Belly of a spray drone's hub, wetted by chemicals; 300 a year. Datum: hub axis, +x forward. A = 30° + n × 60°, S = n × 60°; mm.
- Arm blocks at A: radius 138 to 189, 52 wide; M4 at 144 and 168, ±19; 4 mm dowels, 1.8 deep, at 156, ±19. Each block pulls 1.3 kN radially. Folding arms need 38 width beyond 175; block heels, 19 wide, pass through from 165.
- Walls at S: 1.5 thick from 157, tabs 14 long at ±48.
- Tank straps, 24 wide, beyond 158.5: at +25 (60°, 240°) and −25 (120°, 300°).
- M4 posts: radius 84 at S; (168, 0).
- Motor controllers at S, to be cooled: M3 at 110, ±26.
- Board: M3 at 46; 60°, 120°, 240°, 300°.
- M4 screws from below, inside unreachable later: legs (±94.4, ±100.5); pump (85 and 145, ±40).
- 16 mm grommet: (143, 0).

Everything in the hub is placed from this plate, so I want one flat piece with nearly all holes cut together with its outline. Laser cutting does that without tooling.

The arms pull on the dowels. Two share 1.3 kN, and each bears on 4 × 1.8 mm: 90 MPa. 2 mm of 7075-T6 takes this easily, and aluminium also carries off the controllers' heat. So I leave the belly without vents, which keeps out most of the spray. Three kinds of gap remain: the leads don't fill the grommet's bore, at each arm a slit 0.5 wide, inboard of the heel, opens into the hollow block, and the walls' tabs have 0.15 of play on each side in their slots. All must be closed with sealant once the hub is assembled.

At each arm the plate forks. A notch 40.2 wide from radius 174.5 clears the folding arm, and a deeper one, 20 wide from 164.5, lets the heel through with 0.5 to spare. The edge is cut back to 158.5 behind the tank straps. A rounded nose reaches 174 in front, under the post at 168.

Leg and pump screws come from below, and no one can hold a nut inside once the hub is closed, so their holes are 5.4 for pressed-in clinch nuts. These must be the hardened stainless kind, since 7075-T6 is too hard for common ones. Only the dowel holes are drilled afterwards, to 4.05, a slip fit. Then the plate is anodised, since bare 7075-T6 corrodes where the chemicals wet it, and the nuts are pressed in last.

The part in CadQuery (millimetres):

```python
"""Lower plate."""

import math
import cadquery as cq

ARM_ANGLES = (30, 90, 150, 210, 270, 330)
SIDE_ANGLES = (0, 60, 120, 180, 240, 300)
CLEARANCE = {3: 3.4, 4: 4.5, 5: 5.5}  # ISO 273 medium
HUB_APOTHEM = 161
PLATE_T = 2
STANDOFF_R = 84
PANEL_T = 1.5
PANEL_R = 157
TAB_L, TAB_PITCH, TAB_PLAY = 14, 96, 0.15
GROMMET_HOLE = 16
BELLY_GROMMET_X = 143
BLOCK_X0, BLOCK_X1, BLOCK_W = 138, 189, 52
STOP_X = 175
FORK_W = 40.2
BLOCK_SCREWS_X = (144, 168)
BLOCK_SCREWS_Y = 19
BLOCK_MIDDLE = sum(BLOCK_SCREWS_X) / 2
DOWEL_HOLE = 4.05
HEEL_X0 = 165
HEEL_W = 19
HEEL_PLAY = 0.5
CLINCH_HOLE = 5.4
CORBEL_X = 168
CORBEL_W = 12
HANGER_SIDES = ((60, 1), (120, -1), (240, 1), (300, -1))  # the side, and which way along it the strap stands
HANGER_Y = 25
HANGER_W = 24
HANGER_T = 6
PUMP_X = 115
PUMP_FEET = (60, 80)
POWER_HOLES_R = 46
POWER_HOLE_ANGLES = (60, 120, 240, 300)
ESC_R = 110
ESC_SCREWS = 52


def sin(degrees):
    return math.sin(math.radians(degrees))


def cos(degrees):
    return math.cos(math.radians(degrees))


def turned(x, y, degrees):
    return x * cos(degrees) - y * sin(degrees), x * sin(degrees) + y * cos(degrees)


def turned_location(x, y, degrees):
    return cq.Location((*turned(x, y, degrees), 0), (0, 0, 1), degrees)


def both(*values):
    return [s * v for v in values for s in (-1, 1)]


def corners(x, y):
    return [(sx, sy) for sx in both(x) for sy in both(y)]


LEG_X = turned(BLOCK_SCREWS_X[0], BLOCK_SCREWS_Y, ARM_ANGLES[0])[0]
LEG_OUTER_X, LEG_OUTER_Y = turned(BLOCK_SCREWS_X[1], BLOCK_SCREWS_Y, ARM_ANGLES[0])
LEG_NUTS = corners(2 * LEG_X - LEG_OUTER_X, LEG_OUTER_Y)
BLOCK_HOLES = [(x, y) for x in BLOCK_SCREWS_X for y in both(BLOCK_SCREWS_Y)]
HUB_HOLES = [turned(*hole, a) for a in ARM_ANGLES for hole in BLOCK_HOLES]
STANDOFF_HOLES = [turned(STANDOFF_R, 0, a) for a in SIDE_ANGLES]
ESC_HOLES = [turned(ESC_R, y, a) for a in SIDE_ANGLES for y in both(ESC_SCREWS / 2)]
POWER_HOLES = [turned(POWER_HOLES_R, 0, a) for a in POWER_HOLE_ANGLES]
DOWEL_HOLES = [turned(BLOCK_MIDDLE, y, a) for a in ARM_ANGLES for y in both(BLOCK_SCREWS_Y)]
PUMP_HOLES = [(PUMP_X + x, y) for x, y in corners(PUMP_FEET[0] / 2, PUMP_FEET[1] / 2)]
TAB_SLOTS = [turned_location(PANEL_R + PANEL_T / 2, y, a) for a in SIDE_ANGLES for y in both(TAB_PITCH / 2)]
HANGER_SLOTS = [turned_location(PANEL_R + PANEL_T + HANGER_T, s * HANGER_Y, a) for a, s in HANGER_SIDES]


def hub_plate(notch_x):
    """Six sides, six forked ears, the slots for the walls' tabs, and the holes for the blocks' screws and dowels and for the six inner posts."""
    ear_l = BLOCK_X1 - BLOCK_X0
    return (
        cq.Workplane("XY")
        .polygon(6, 2 * HUB_APOTHEM / cos(30))
        .extrude(PLATE_T)
        .rotate((0, 0, 0), (0, 0, 1), ARM_ANGLES[0])
        .polarArray(BLOCK_X0 + ear_l / 2, ARM_ANGLES[0], 360, 6)
        .rect(ear_l, BLOCK_W)
        .extrude(PLATE_T)
        .polarArray(notch_x + ear_l / 2, ARM_ANGLES[0], 360, 6)
        .rect(ear_l, FORK_W)
        .cutBlind(PLATE_T)
        .pushPoints(TAB_SLOTS)
        .rect(PANEL_T + 2 * TAB_PLAY, TAB_L + 2 * TAB_PLAY)
        .cutBlind(PLATE_T)
        .pushPoints(HUB_HOLES + STANDOFF_HOLES)
        .circle(CLEARANCE[4] / 2)
        .cutBlind(PLATE_T)
        .pushPoints(DOWEL_HOLES)
        .circle(DOWEL_HOLE / 2)
        .cutBlind(PLATE_T)
    )


heel_l = BLOCK_X1 - HEEL_X0

plate = (
    hub_plate(STOP_X - HEEL_PLAY)
    .polarArray(HEEL_X0 - HEEL_PLAY + heel_l / 2, ARM_ANGLES[0], 360, 6)
    .rect(heel_l, HEEL_W + 2 * HEEL_PLAY)
    .cutBlind(PLATE_T)
    .pushPoints(HANGER_SLOTS)
    .rect(2 * HANGER_T, HANGER_W + 2 * HEEL_PLAY)
    .cutBlind(PLATE_T)
    .pushPoints([(HUB_APOTHEM, 0)])
    .slot2D(2 * (CORBEL_X - HUB_APOTHEM) + CORBEL_W, CORBEL_W)
    .extrude(PLATE_T)
    .pushPoints([(CORBEL_X, 0)])
    .circle(CLEARANCE[4] / 2)
    .cutBlind(PLATE_T)
    .pushPoints(LEG_NUTS + PUMP_HOLES)
    .circle(CLINCH_HOLE / 2)
    .cutBlind(PLATE_T)
    .pushPoints(ESC_HOLES + POWER_HOLES)
    .circle(CLEARANCE[3] / 2)
    .cutBlind(PLATE_T)
    .pushPoints([(BELLY_GROMMET_X, 0)])
    .circle(GROMMET_HOLE / 2)
    .cutBlind(PLATE_T)
)

result = plate
```
